- One of two bearings, one at each end of a plastic tube, in which the steel stem of a mower's front caster swivels and slides.
- Datum: the tube's end face.
- Tube bore: 12.1 mm just inside the face, tapering to 11.9 mm at 10 mm depth, then a step inward.
- Stem: 7.96 mm diameter, stainless.
- The fork's shoulder, a ring from 9 to 14.5 mm diameter, turns against the bearing 2 mm outside the face. It pushes with up to 118 N.
- Side load up to 140 N.
- The stem drops 8 mm when the nose is lifted, and must fall by its own weight. A clip on the stem, 14 mm across, then lands on the upper bearing's flange.
- Mud, grit and hose water, no greasing.
- 48,000 a year.

The stem has to drop freely with dirt about, so I want a slippery plastic and a loose bore more than a precise one. Acetal runs on stainless steel without grease and hardly swells in water.

The bore is 8.16 mm at the flange and opens to 8.4 mm inside. That leaves at least 0.1 mm on the diameter round the stem even after the press fit has closed it a little. The outside tapers with the tube, so it grips by about 0.07 mm along most of its length, and a lead-in at the end starts it straight.

A flange 17 mm across and 2 mm thick takes the fork's thrust: 118 N on about 100 mm² is 1.2 MPa. The side load doesn't spread over the whole bore, because that opens inward: the stem bears near the flange. On the first 2 mm or so, 140 N on 8 × 2 mm is about 9 MPa, with more at the very edge, which will wear first and bed in. Both are well below acetal's yield of about 65 MPa, and the stem turns slowly. The same piece serves both ends of the tube, so one mould makes all four.

The part in FreeCAD (millimetres):

```python
"""Caster bush. z = 0 is the face of the flange that bears on the tube's end; +z runs into the tube. The fork's shoulder and the stem's clip keep the two bushes from coming out."""

import FreeCAD as App
import Part
from FreeCAD import Vector


def turned(profile):
    """A revolve of (radius, z) corners about z."""
    points = [Vector(r, 0, z) for r, z in profile]
    face = Part.Face(Part.makePolygon(points + points[:1]))
    return face.revolve(Vector(0, 0, 0), Vector(0, 0, 1), 360)


bush = turned([(4.6, -2), (8.5, -2), (8.5, 0), (6.09, 0), (6, 8.4), (5.6, 9), (4.2, 9), (4.08, -1.5)])

result = bush
Part.show(result)
```
